One part joins a stainer's cantilever arm to the two guide blocks that carry it along the beam. 400 a year.

Datum: midway between the guides (x, rearward positive) and the arm's centre line (y). Block tops and arm top are at one level.

- Blocks at x ±44, y 0, each with M3 threads on a 25 mm square.
- The arm ends at x −64. It has M5 threads at (−126, ±30), (−74, −33) and (−74, +30).
- The arm's drive motor stands on the part at (−87, −2): 22 mm pilot, M3 on a 31 mm square. Its shaft goes down into the arm, and its screws come from below.
- A belt clamp hangs below from M3 screws at (−7, 14) and (−7, 26).
- A sheet cover fits over the part, its inner sides at y −48.5 and +52.5. M3 screws enter sideways at x −96 and +24.
- The overhanging arm gives about 7 N m at the front block, with accelerations of 10 m/s².

Arm and blocks share one level, so a flat plate is enough, and its underside sets their alignment. It is milled from 6061-T6, with every vertical hole drilled in the same set-up. That keeps the hole patterns square to one another, but the play in the clearance holes still lets the plate turn by 0.65° on the blocks, and the arm by 0.35° on the plate. So the arm is set square to the guides before the block screws are tightened.

The plate is 8 mm thick. At the front block's first screw row its net section is 94 × 8 mm, so 7 N m gives about 7 MPa. Stiffness and thread room set the thickness: M3 threads enter the side edges 9 mm deep for the cover, with 2.5 mm of metal above and below.

The width of 101 mm fits the cover's inner sides, so the cover locates on the plate. The length of 196 mm reaches from 8 mm ahead of the front arm screws to just past the rear block.

The motor's pilot sits in a 22.2 mm hole through the plate, which also lets the shaft down. All joints from above are clearance holes, because the threads are in the neighbours. Anodising protects the surface.

CAD program (OpenSCAD, mm):

```openscad
// Carriage, in the machine's coordinates: the brief's datum is at x 586, y 274, and the underside at z 1152.

$fn = 96;
eps = 0.01;

// clearance holes, ISO 273
CLEAR_3 = 3.4;
CLEAR_5 = 5.5;
BEAM_X = 586;
X_RAILS = [BEAM_X - 44, BEAM_X + 44];
ARM_Y = 274;
ARM_TOP = 1152;
CARRIAGE_TOP = ARM_TOP + 8;
ARM_SCREWS = [[460, 244], [460, 304], [512, 241], [512, 304]];
BOX_SCREWS = [[490, 1156], [610, 1156]];
X_CLAMP_SCREWS = [[BEAM_X - 7, ARM_Y + 14], [BEAM_X - 7, ARM_Y + 26]];
Y_PULLEY = [499, 272];

function square_spots(u, v, pitch) =
    [for (du = [-pitch / 2, pitch / 2], dv = [-pitch / 2, pitch / 2]) [u + du, v + dv]];

x_block_screws = [for (x = X_RAILS) each square_spots(x, ARM_Y, 25)];

module rect(u0, u1, v0, v1, radius) {
    offset(r = radius) offset(delta = -radius)
        translate([u0, v0]) square([u1 - u0, v1 - v0]);
}

module discs(spots, d) {
    for (s = spots) translate(s) circle(d = d);
}

// Round holes along y, from the face at y into the plate; way is 1 or -1.
module edge_bores(spots, d, y, depth, way) {
    for (s = spots)
        translate([s[0], y - way * eps, s[1]])
            rotate([-90 * way, 0, 0])
                cylinder(d = d, h = depth + eps);
}

module carriage() {
    difference() {
        translate([0, 0, ARM_TOP])
            linear_extrude(height = CARRIAGE_TOP - ARM_TOP)
                difference() {
                    rect(452, 648, ARM_Y - 48.5, ARM_Y + 52.5, 3);
                    discs(concat(x_block_screws, X_CLAMP_SCREWS,
                                 square_spots(Y_PULLEY[0], Y_PULLEY[1], 31)), CLEAR_3);
                    discs([Y_PULLEY], 22.2);
                    discs(ARM_SCREWS, CLEAR_5);
                }
        edge_bores(BOX_SCREWS, 3, ARM_Y - 48.5, 9, 1);
        edge_bores(BOX_SCREWS, 3, ARM_Y + 52.5, 9, -1);
    }
}

carriage();
```
